- Job: clamp four drone arms from above and carry the electronics and the tail.
- Datum: centre of the four motors; x across, y aft.
- Below: arms 3 mm thick. M3 screws come up at (±14, ±22.8) into pillars 4.7 mm thick that stand on this part. More M3 screws come up at (±6, ±19.5), end 3.5 mm above the arms and need a thread there.
- Flight controller: M2 screws from below at (±10, ±10), heads 3.8 mm across, tightened to 0.15 N m. They need fixed threads.
- Video transmitter centred at y 44.2: 20 × 20 mm for M2, or 25.5 × 25.5 mm for M1.6.
- Tail pillars at (±10, 65), on M2 screws from below.
- The battery lead leaves at the tail, on the centre line.
- Each arm brings 2.5 N of lift.
- Indoor use, 500 a year.

All the interfaces lie in one plane, so this is a flat plate, routed from 2 mm phenolic laminate. Threads cut in 2 mm of laminate would not last, so it takes steel press nuts from above.

The M3 nuts go in through holes of 4.2 mm. With 2 mm of deck, a nut 1.5 mm high ends level with its screw.

The M2 nuts need 3.7 mm, and a 3.8 mm head under such a hole would have almost nothing to bear on. Their seats are therefore blind and leave a floor 0.9 mm thick with a 2.1 mm hole. That makes the seats 1.1 mm deep, so these nuts need a shank of 1 mm: the usual 1.5 mm would strike the floor before the flange is down. At 0.15 N m the screw pulls about 375 N, and the floor's shear is 375 / (π × 3.7 × 0.9) = 36 MPa.

The plate is about 26 mm wide behind the arms and widens near y 57, to keep about 2 mm of material round the outer transmitter holes. Windows save weight under both boards, and a notch in the tail lets the lead out.

CAD program (CadQuery, mm):

```python
"""Deck."""

import math

import cadquery as cq

PLATE = 2.0
EDGE_CHAMFER = 0.3              # round the outline, on both faces
M1_6_CLEAR, M2_CLEAR, M3_CLEAR = 1.7, 2.1, 3.2
LEAD_IN = 0.3
MIDDLE_POST = (14, 22.8)
TAIL_POST = (10, 65)
ARM_SCREW = (6, 19.5)
STACK = 20                      # flight controller, 20 x 20 M2 pattern
VIDEO_Y = 44.2
VIDEO_PATTERNS = ((20, M2_CLEAR), (25.5, M1_6_CLEAR))   # video transmitter, 20 x 20 M2 and 25.5 x 25.5 M1.6 patterns
NUT_HOLE = {2: 3.7, 3: 4.2}     # by thread size
STACK_FLOOR = 0.9               # the M2 nuts sit in blind seats: a stack screw's head clamps this floor against the nut's flange


def both_sides(half):
    """The corners of an outline that is symmetric about x = 0, from those of its +x half."""
    return half + [(-x, y, r) for x, y, r in reversed(half) if x]


def pair(at):
    return [(side * at[0], at[1]) for side in (1, -1)]


def four(at):
    return pair(at) + pair((at[0], -at[1]))


TOP = cq.Workplane("XY", origin=(0, 0, PLATE))
UNDERSIDE = cq.Workplane(cq.Plane(origin=(0, 0, 0), xDir=(-1, 0, 0), normal=(0, 0, -1)))
STACK_HOLES = four((STACK / 2, STACK / 2))
NUT_SEATS = {3: four(ARM_SCREW), 2: STACK_HOLES}
WAIST = [(18.9, -22.5, 6), (14.5, -15.7, 6), (14.6, -8.3, 4), (11.6, -4.5, 7), (11.6, 4.5, 7), (14.6, 8.3, 4), (14.5, 15.7, 6), (18.9, 22.5, 6)]
DECK_EDGE = both_sides([(0, -26, 40), (16.3, -28.9, 2), *WAIST, (12.8, 39.5, 30), (12.8, 53, 4), (16.2, 56.5, 2.8), (13.2, 60.7, 4),
                        (13.2, 67.3, 2), (7.2, 68.7, 1.8), (5.4, 63.3, 3.5)])
STACK_WINDOW = both_sides([(0, 2.3, 2), (4.6, 6.9, 3), (3.2, 13, 2.2)])
STACK_SIDE = [(2.4, 0, 1.8), (8.3, -5.8, 1.5), (9.1, 0, 20), (8.3, 5.8, 1.5)]
VIDEO_WINDOW = both_sides([(0, 2, 2), (5.7, 7.5, 3), (4, 14.9, 3)])
VIDEO_SIDE = [(2.3, 0, 1.8), (8.6, -6, 1.6), (9.3, 0, 20), (8.6, 6, 1.6)]


def rounded(corners):
    """An outline of straight lines, with a radius at each corner."""
    points = [cq.Vector(x, y, 0) for x, y, _ in corners]
    outline = cq.Workplane("XY")
    for i, (x, y, r) in enumerate(corners):
        corner = points[i]
        back = (points[i - 1] - corner).normalized()
        ahead = (points[(i + 1) % len(points)] - corner).normalized()
        half_angle = back.getAngle(ahead) / 2
        reach = r / math.tan(half_angle)
        start = corner + back * reach
        middle = corner + (back + ahead).normalized() * (r / math.sin(half_angle) - r)
        end = corner + ahead * reach
        outline = outline.lineTo(start.x, start.y) if i else outline.moveTo(start.x, start.y)
        outline = outline.threePointArc((middle.x, middle.y), (end.x, end.y))
    return outline.close()


def windows(window, side):
    """Four windows round the origin, as a cutter."""
    half = rounded(window).extrude(PLATE).union(rounded(side).extrude(PLATE))
    return half.union(half.rotate((0, 0, 0), (0, 0, 1), 180))


def led_in_holes(places, d):
    """Holes with a chamfer at the mouth that their screws or nuts come in by"""
    return places.cskHole(d, d + 2 * LEAD_IN, 90)


deck = (
    rounded(DECK_EDGE)
    .offset2D(EDGE_CHAMFER)
    .extrude(PLATE)
    .faces("|Z").edges().chamfer(EDGE_CHAMFER)
    .cut(windows(STACK_WINDOW, STACK_SIDE))
    .cut(windows(VIDEO_WINDOW, VIDEO_SIDE).translate((0, VIDEO_Y, 0)))
)

for pitch, d in VIDEO_PATTERNS:
    deck = (
        deck.copyWorkplane(cq.Workplane("XY", origin=(0, VIDEO_Y, PLATE)))
        .rarray(pitch, pitch, 2, 2)
        .hole(d)
    )

# nut seats, from the top
deck = (
    deck.copyWorkplane(TOP)
    .pushPoints(NUT_SEATS[2])
    .cboreHole(M2_CLEAR, NUT_HOLE[2], PLATE - STACK_FLOOR)
)
deck = (
    deck.faces(">Z").edges("%CIRCLE")
    .filter(lambda e: abs(e.radius() - NUT_HOLE[2] / 2) < 1e-4)
    .chamfer(LEAD_IN)
)
deck = led_in_holes(deck.copyWorkplane(TOP).pushPoints(NUT_SEATS[3]), NUT_HOLE[3])

# post screws, from the underside
deck = led_in_holes(deck.copyWorkplane(UNDERSIDE).pushPoints(four(MIDDLE_POST)), M3_CLEAR)
deck = led_in_holes(deck.copyWorkplane(UNDERSIDE).pushPoints(pair(TAIL_POST)), M2_CLEAR)

result = deck
```
